A leak of 2.5 litres of water must stay on the floor of our wafer dryer. Please design the dam along the floor's rear edge, which also carries the panel for the supply unions.

Depths are from the machine's front face, heights from the floor's top.

- The polypropylene floor ends 700 mm deep. The walls beside it, polypropylene too, are 444.6 mm apart, and the front dam's inner face is 77.5 mm deep.
- The union panel's foot is 2.28 mm sheet and lies flat on your part. Its four M5 x 12 screws stand 684 mm deep, 50 and 165 mm to each side of the middle. Panel and unions weigh about 2 kg, centred some 50 mm behind the floor's edge.
- A leak switch reaches back to 650 mm, and a drain pipe passes 49 mm above the floor.

We build 150 machines a year.

The part is a plain bar, so it is sawn from 12.7 mm polypropylene, which welds to the floor and walls all round and needs no seal.

It is 444.6 mm long, to close the gap between the walls, and 32 mm wide. That leaves a pan 444.6 x 590.5 mm, in which 2.5 litres stand 9.5 mm deep. The 12.7 mm height keeps 3 mm in hand.

Four M5 threads run along its middle line. Through the panel's sheet the screws reach 9.7 mm into the plastic, about two diameters. The holes go right through, but the floor closes them below.

The panel overhangs to the rear and tips about the kerb's rear edge, 16 mm behind the screws. They hold 20 N x 50 / 16 = 63 N, or 16 N each.

The part in build123d (millimetres):

```python
"""Rear kerb. It carries the utility panel. y = 0 is its middle line, 684 mm behind the machine's front face; z = 0 is the floor's top."""

from build123d import *

CUT = Mode.SUBTRACT


def both_sides(*points):
    return [(side * x, y) for x, y in points for side in (-1, 1)]


WALL = 12.7
WIDTH = 470
SIDE_BACK = 700
INNER = WIDTH / 2 - WALL
SHELF_FRONT = 45.5
KERB_W = 32  # two kerbs make the floor a pan of 3 litres
KERB_Y = (SHELF_FRONT + KERB_W / 2, SIDE_BACK - KERB_W / 2)
UTILITY_SCREWS = both_sides((165, KERB_Y[1]), (50, KERB_Y[1]))


def discs(diameter, points=((0, 0),)):
    with BuildSketch(mode=Mode.PRIVATE) as sketch:
        with Locations(*points):
            Circle(diameter / 2)
    return sketch.sketch


def pad(sketch, start, end, plane=Plane.XY, mode=Mode.ADD):
    """Extrudes a sketch between two heights over a plane."""
    extrude(plane.offset(start) * sketch, amount=end - start, dir=plane.z_dir, mode=mode)


def pocket(sketch, start, end, plane=Plane.XY):
    pad(sketch, start, end, plane, CUT)


def block(xs, ys, zs, mode=Mode.ADD):
    with Locations((min(xs), min(ys), min(zs))):
        Box(*(abs(b - a) for a, b in (xs, ys, zs)), align=Align.MIN, mode=mode)


def make_front_kerb():
    with BuildPart() as part:
        block((-INNER, INNER), (-KERB_W / 2, KERB_W / 2), (0, WALL))
    return part.part


kerb = make_front_kerb()
with BuildPart() as part:
    add(kerb)
    pocket(discs(5, [(x, 0) for x, _ in UTILITY_SCREWS]), 0, WALL)

result = part.part
```
